A thin rubber seal closes the gap between two bearing rings and would bulge under a water jet. This part is embedded in the rubber to hold it flat.

Positions are from the ball plane:

- the outer ring has a shoulder 44 mm inside, with its face at 5.7 mm, for the seal to rest on;
- beyond it, the seal must enter through a mouth 47 mm across;
- the seal's body lies between 5.7 and 7.0 mm, and the rubber needs most of that depth;
- the turning inner ring is 34 mm across, and the rubber lip that rides on it has its root at 35.2 mm and must stay free to bend;
- the surroundings are wet, with grease inside.

Make 60,000 a year.

A flat ring is enough, and at 60,000 a year it is best stamped. One stroke of a compound die pierces and blanks it from stainless 304 strip, which resists the wet if water gets past the rubber.

The outside is 45.6 mm. That overlaps the 44 mm shoulder by 0.8 mm a side, so a jet pushes steel against steel, and it still passes the 47 mm mouth with 0.7 mm to spare.

The inside is 38 mm. It stays 2 mm from the turning ring and leaves 1.4 mm of plain rubber outside the lip's root, so the lip can bend.

The strip is 0.46 mm thick and leaves 0.84 mm of the seal's depth for rubber.

The model, in CadQuery:

```python
"""Seal stiffener."""

import cadquery as cq

GROOVE_Z = 5.7
STIFFENER_OD, STIFFENER_ID, STIFFENER_T = 45.6, 38, 0.46

result = (
    cq.Workplane("XY")
    .workplane(offset=GROOVE_Z)
    .circle(STIFFENER_OD / 2)
    .circle(STIFFENER_ID / 2)
    .extrude(STIFFENER_T)
)
```
